Part of a robot's left palm is a plate that folds toward the thumb, and its front carries a small drive that needs covering. Measure in mm from the middle finger's centre line toward the little finger (x), from the lower edge of the wrist shell's 88 mm drum toward the fingers (z), and forward from the plate's front. The drive fills x 30.5 to 41.5, z 75 to 101, and stands 16 forward.

A lever on the little finger swings out toward the middle finger above z = 100, between 5 and 9 forward of the plate. The tail of the little finger's knuckle reaches down to z 102.5, and a flat link runs from it to the next finger's knuckle, near z 106 and up to 5 forward. Three thin leads leave toward the wrist near x 30 to 37. The plate has screw holes at x/z 33/68 and 46/92, entered from the back. Objects held in the hand press on the part. Apart from their tails, the fingers' knuckles begin at about z 108. Sixty a year are needed.

The cover is a small shell of odd outline, so it is sintered in PA12 and painted black; 60 a year would not pay for a mould.

Its front stands 18.5 mm off the plate with a 1.5 mm wall, which leaves 1 mm over the drive. Held objects slide over this face, so its edge is rounded to 4 mm on three sides. At the end toward the fingers the cut alone would leave it square, so that outer edge is rounded to 0.5 mm, which leaves 1 mm of the wall's end flat.

The end toward the fingers is cut open at z = 108 to free the knuckles. A window in the inner side, from z 96 upward, lets the little finger's lever and the flat link swing, and a smaller one at the wrist end passes the leads.

Two 5 mm posts stand on the plate over its holes. Thread-forming 2.2 mm screws come through from the back into 1.7 mm holes 6 mm deep, so the gripping side has no screw heads.

The part in FreeCAD (millimetres):

```python
"""Left wing cover; the wing is the plate that folds toward the thumb.

The plate's front lies at y = 6.5, and forward is -y. The cover is drawn for a right hand, at -x, and then mirrored to +x.
"""

import math
import FreeCAD as App
import Part
from FreeCAD import Vector

PILOT = {2.2: 1.7, 2.9: 2.3}  # for thread-forming screws
PLATE_Y = 6.5
WING_SCREWS = ((-33, 68), (-46, 92))


def rod(d, x, z, y0, y1):
    return Part.makeCylinder(d / 2, y1 - y0, Vector(x, y0, z), Vector(0, 1, 0))


def block(x0, x1, y0, y1, z0, z1):
    return Part.makeBox(x1 - x0, y1 - y0, z1 - z0, Vector(x0, y0, z0))


def belt(wheels):
    """The face inside a belt that runs anticlockwise round wheels (x, z, r). A negative r is a hollow, 0 a corner."""
    following = [*wheels[1:], wheels[0]]
    outs = []
    for (ax, az, ar), (bx, bz, br) in zip(wheels, following):
        way = math.atan2(bz - az, bx - ax) + math.asin((ar - br) / math.hypot(bx - ax, bz - az))
        outs.append(Vector(math.sin(way), 0, -math.cos(way)))
    edges = []
    for i, ((ax, az, ar), (bx, bz, br)) in enumerate(zip(wheels, following)):
        centre = Vector(ax, 0, az)
        before, after = outs[i - 1], outs[i]
        a = centre + before * ar
        b = centre + after * ar
        if (b - a).Length > 1e-6:
            middle = centre + (before + after).normalize() * ar
            edges.append(Part.Arc(a, middle, b).toShape())
        edges.append(Part.LineSegment(b, Vector(bx, 0, bz) + after * br).toShape())
    return Part.Face(Part.Wire(edges))


def through(face, y0, y1):
    """A face drawn in (x, z), extruded along y."""
    return face.translated(Vector(0, y0, 0)).extrude(Vector(0, y1 - y0, 0))


def front_edges(shape):
    return min(shape.Faces, key=lambda f: f.CenterOfMass.y).Edges


def hand_cover(wheels, front, top, screws, windows):
    """A shallow shell with a rounded edge, open toward the fingers."""
    wall = 1.5
    part = through(belt(wheels), front, PLATE_Y)
    part = part.makeFillet(4, front_edges(part))
    room = through(belt([(x, z, r - wall) for x, z, r in wheels]), front + wall, PLATE_Y)
    room = room.makeFillet(4 - wall, front_edges(room))
    part = part.cut(room)
    part = part.cut([block(-80, 80, -40, 20, top, 200), *windows]).removeSplitter()
    top_edge = max(front_edges(part), key=lambda e: e.CenterOfMass.z)
    part = part.makeFillet(0.5, [top_edge])  # runs on along the cut's outer edge, over which held objects slide
    part = part.multiFuse([rod(5, x, z, front + 1, PLATE_Y) for x, z in screws])
    part = part.cut([rod(PILOT[2.2], x, z, PLATE_Y - 6, PLATE_Y) for x, z in screws])
    return part.removeSplitter()


def make_right_wing_cover():
    windows = [block(-31, -20, -9, 10, 96, 120), block(-38, -29, -7, -1, 55, 66)]
    return hand_cover([(-31.5, 65, 5), (-31.5, 125, 5), (-48.5, 125, 5), (-25.5, 90, 28), (-36, 65, 5)], -12, 108, WING_SCREWS, windows)


shape = make_right_wing_cover()

result = shape.mirror(Vector(0, 0, 0), Vector(1, 0, 0))
Part.show(result)
```
